Each arm of a force-feedback device has a bracket that swings on a horizontal waist axis and holds two 35 mm round motors, 0.36 kg each, square to that axis; from the point where the axis leaves the tower's wall, their centres lie 82.8 mm out and 7.8 mm to one side, and 55.2 mm out and 19.8 mm to the other. The waist shaft ends in a 9 mm stub from 4 to 16 mm out, with a flat 3.5 mm from its centre, 10.5 mm out, which faces the way the motors' tails point: down in one arm, up in the other. The motors are set to a gauge lengthwise before they are fixed, the hand can push with 10 N along the motor axes up to 293 mm from the wall, and 100 identical brackets are needed a year.

Motors that are set to a gauge must slide first and then hold, which calls for a clamp. Their centres are 39 mm apart, so 4 mm is left between the bodies. A 6 mm slit joins the two bores there, and one M3 screw across it closes both. An M4 wouldn't pass. The clamp is 12.5 mm thick, with 3 mm of wall round each motor.

At the waist the bracket thickens to 17 mm, which leaves 4 mm on each side of the stub's bore. An M4 thread goes through both sides, so the lock screw can meet the flat from either, and one piece serves both arms.

The neck is 20.5 x 12.5 mm. About 31 mm from the wall, 10 N x 262 mm on a section modulus of 534 mm³ gives 5 MPa, so it is strong. The same moment, over the 13 mm from the thick part to the motor's bore, with 3337 mm⁴ and 69 GPa, tilts it by 0.00015 rad. That is 0.04 mm at the hand, so the neck is stiff too. I mill it from aluminium 6061-T6, with both motor seats bored in one set-up.

The model, in build123d:

```python
"""Carrier. The double motor clamp and its bracket: the waist axis is y, and the wall's face is at y = 0."""

from build123d import *

STUB_D = 9
STUB_L = 12
STUB_ROOT = -4
MOTOR_D = 35
PAIR_MID, PAIR_PITCH, PAIR_ANGLE = Vector(6, -69), 39, 45
PAIR = Pos(PAIR_MID) * Rot(0, 0, PAIR_ANGLE)
OUTER_MOTOR, INNER_MOTOR = ((PAIR * Pos(k * PAIR_PITCH / 2, 0)).position for k in (-1, 1))
CLAMP_T, CLAMP_R, CLAMP_BLEND, CLAMP_GAP, CLAMP_SEAT = 12.5, 20.5, 12, 6, 10
BRACKET_FRONT, BRACKET_BACK, BRACKET_BEVEL, BRACKET_NECK, BRACKET_R = 27.5, -8.5, 5.5, 7, 4.5
BOSS_T, BOSS_END, BOSS_STEP, BOSS_RIB, RIB_END, LOCK_AT = 17, -19, -12, 18, -25, -10.5
LEAD_IN = 0.3
UP = (Align.CENTER, Align.CENTER, Align.MIN)


def bore(at, toward, d, depth):
    """A flat-bottomed hole in the part being built."""
    with Locations(Plane(at, z_dir=toward)):
        Cylinder(d / 2, depth, align=UP, mode=Mode.SUBTRACT)


def lead_in(at, toward, d, size=LEAD_IN):
    with Locations(Plane(at, z_dir=toward)):
        Cone(d / 2 + size, d / 2, size, align=UP, mode=Mode.SUBTRACT)


def nearest(shapes, *points):
    return [shapes.sort_by_distance(p)[0] for p in points]


def bracket_corners():
    return [(BRACKET_FRONT, INNER_MOTOR.Y), (BRACKET_FRONT, STUB_ROOT - BRACKET_BEVEL), (BRACKET_FRONT - BRACKET_BEVEL, STUB_ROOT), (BRACKET_BACK, STUB_ROOT),
            (BRACKET_BACK, BOSS_END), (BRACKET_NECK, BOSS_END + BRACKET_BACK - BRACKET_NECK + 4), (BRACKET_NECK, INNER_MOTOR.Y)]


def way(place, direction):
    return Vector(direction).transform(Plane(place).reverse_transform, is_direction=True)


corners = bracket_corners()
with BuildPart() as carrier:
    with BuildSketch() as plan:
        with Locations(OUTER_MOTOR, INNER_MOTOR):
            Circle(CLAMP_R)
        fillet(plan.vertices().filter_by(lambda v: (Vector(v) - PAIR_MID).length < CLAMP_R / 2), CLAMP_BLEND)
        Polygon(*corners, align=None)
        fillet(nearest(plan.vertices(), (BRACKET_FRONT, INNER_MOTOR.Y + CLAMP_R), (BRACKET_NECK, INNER_MOTOR.Y + 0.8 * CLAMP_R), corners[5]), BRACKET_R)
    extrude(amount=CLAMP_T / 2, both=True)
    with BuildSketch() as boss:
        rib_foot = (BRACKET_BACK + (BRACKET_NECK - BRACKET_BACK) * (RIB_END - BOSS_END) / (corners[5][1] - BOSS_END), RIB_END)
        Polygon((BRACKET_FRONT, BOSS_STEP), *corners[1:5], rib_foot, (BOSS_RIB, RIB_END), (BOSS_RIB, BOSS_STEP), align=None)
        fillet(nearest(boss.vertices(), (BOSS_RIB, BOSS_STEP)), BRACKET_R)
    extrude(amount=BOSS_T / 2, both=True)
    with BuildSketch():
        with Locations(OUTER_MOTOR, INNER_MOTOR):
            Circle(MOTOR_D / 2 + 0.01)
        with Locations(PAIR):
            Rectangle(PAIR_PITCH, CLAMP_GAP)
    extrude(amount=CLAMP_T, both=True, mode=Mode.SUBTRACT)
    for motor in (OUTER_MOTOR, INNER_MOTOR):
        for k in (-1, 1):
            lead_in((motor.X, motor.Y, k * CLAMP_T / 2), (0, 0, -k), MOTOR_D)
    front = way(PAIR, (0, -1, 0))
    bore(PAIR_MID + front * CLAMP_SEAT, front, 6, CLAMP_SEAT)
    bore(PAIR_MID, front, 3.2, CLAMP_SEAT)
    bore(PAIR_MID, -front, 3, 2 * CLAMP_SEAT)
    bore((0, STUB_ROOT, 0), (0, -1, 0), STUB_D, STUB_L + 0.5)
    lead_in((0, STUB_ROOT, 0), (0, -1, 0), STUB_D)
    bore((0, LOCK_AT, -BOSS_T / 2), (0, 0, 1), 4, BOSS_T)

result = carrier.part
```
